One of two pivots on which a cooking head tilts by 90°, a few hundred times a day. This one also lets the head's wires in along its axis.

Requirements, measured outward from the head's side plate:
- The side plate and a lug behind it, together 3 mm of stainless sheet, have 25.1 mm holes for it. It is fixed there for good.
- It turns in a bronze bush of 25 mm bore, from 12.5 to 32.5 mm out. The bush's flange, 39 mm across, faces the head and must limit side play.
- The two posts that hold the bushes are never quite in line.
- The post's outer face is 39 mm out. Wires turn just beyond it.
- Load: half of a 25 kg head, 123 N.
- The wires are 9 mm across as a bundle. A ring terminal 8.5 mm wide must be drawn through.
- Hot, greasy air. 600 a year.

Strength hardly matters here: 123 N at the bush's middle, 10 mm from the shoulder, bends the journal by 1.3 N m, which is about 1 MPa. Wires and alignment set the sizes instead.

A 15 mm bore runs right through, enough to draw the terminal in and let the bundle twist. Its ends have 1 mm chamfers so that no sharp edge rubs the wires. The wall left is 4.9 mm.

The journal is 24.8 mm, a deliberate 0.2 mm loose in its bush, so posts slightly out of line don't bind it. It ends 38 mm out, 1 mm inside the post's face. A 40 mm collar, 12.2 long, stops 0.3 mm short of the bush's flange and takes side thrust.

At the head a 25 mm spigot, 5 long, passes both sheets and stands 2 mm proud for a weld. So the part is 304, like the sheet, turned from bar.

CAD program (CadQuery, mm):

```python
"""Left trunnion."""

import cadquery as cq

UPRIGHT_X = 237
BUSH_BORE = 25
CHEEK_X = 198
COLLAR_D, COLLAR_L, SPIGOT_L, JOURNAL_D, TRUNNION_BORE = 40, 12.2, 5, 24.8, 15  # the journals' play takes up the uprights' misalignment
LEFT_JOURNAL_END = UPRIGHT_X - 1 - CHEEK_X


def trunnion(length):
    return (
        cq.Workplane("XY", origin=(0, 0, -SPIGOT_L))
        .circle(BUSH_BORE / 2).extrude(SPIGOT_L)
        .faces(">Z").workplane()
        .circle(COLLAR_D / 2).extrude(COLLAR_L)
        .faces(">Z").workplane()
        .circle(JOURNAL_D / 2).extrude(length - COLLAR_L)
    )


length = LEFT_JOURNAL_END
pin = (
    trunnion(length)
    .faces(">Z").workplane()
    .hole(TRUNNION_BORE)
    .faces("<Z or >Z").edges()
    .chamfer(1)
)

result = pin
```
